- Cross rod of a small carriage that slides up and down by 35 mm in a frame. Distances are from the rod's middle, the same to both sides.
- Carriage ears: 58.8 to 60.8 mm, with 6.2 mm holes. The rod must not work out of them.
- Frame cheeks: 55.4 to 58.4 mm, with upright slots 6.3 mm wide in which the rod slides.
- Cam edges at 53 to 55 mm, on which it rubs.
- Catch hooks: 50.6 to 52.6 mm. They hold the rod against upward load.
- Worst load: the trolley is set down on the carriage, 370 N upward, shared by both ears.
- Water, grit, no grease. 240 a year.

A plain 6 mm rod fits the ears and runs in the slots with 0.3 mm play. The load enters at the ears, 59.8 mm out, and leaves at the hooks, 51.6 mm out. So 185 N acts on an 8.2 mm lever: 1.5 N·m over 21 mm³, about 72 MPa.

Ground stainless 304 rod comes to size with a smooth surface for the slots and cams. Plating would rub off there, so there is none.

For retention, each end has a groove 5 mm across for a DIN 6799 clip. The grooves start 61.1 mm from the middle, 0.3 mm outside the ears, which leaves the carriage free. Beyond each groove 2.25 mm of rod remains to back the clip.

That makes the rod 128.2 mm long. Both ends are the same, with a 0.5 mm chamfer, so it goes in either way round.

The part in build123d (millimetres):

```python
"""Lift rod."""

from build123d import *

PIN_D = 6
PIN_PLAY = 0.3
SHEET = 2
GUIDE_HALF = 58.4
CARRIAGE_HALF = GUIDE_HALF + 0.4 + SHEET


def outline(*corners):
    """A sketch through corners (u, v), or (u, v, radius) where rounded."""
    face = Face(Wire.make_polygon([c[:2] for c in corners]))
    for u, v, radius in (c for c in corners if len(c) == 3):
        face = face.fillet_2d(radius, [face.vertices().sort_by_distance((u, v, 0))[0]])
    return face


def revolved(*profile, mode=Mode.ADD):
    """Revolves a profile of (radius, z) about z."""
    revolve(Plane.XZ * outline(*profile), Axis.Z, mode=mode)


grip = 2 * CARRIAGE_HALF

r, groove = PIN_D / 2, grip / 2 + PIN_PLAY
end = [(r, groove), (2.5, groove), (2.5, groove + 0.75), (r, groove + 0.75), (r, groove + 2.5), (r - 0.5, groove + 3), (0, groove + 3)]
with BuildPart() as pin:
    revolved(*end, *[(x, -z) for x, z in end[::-1]])

result = pin.part
```
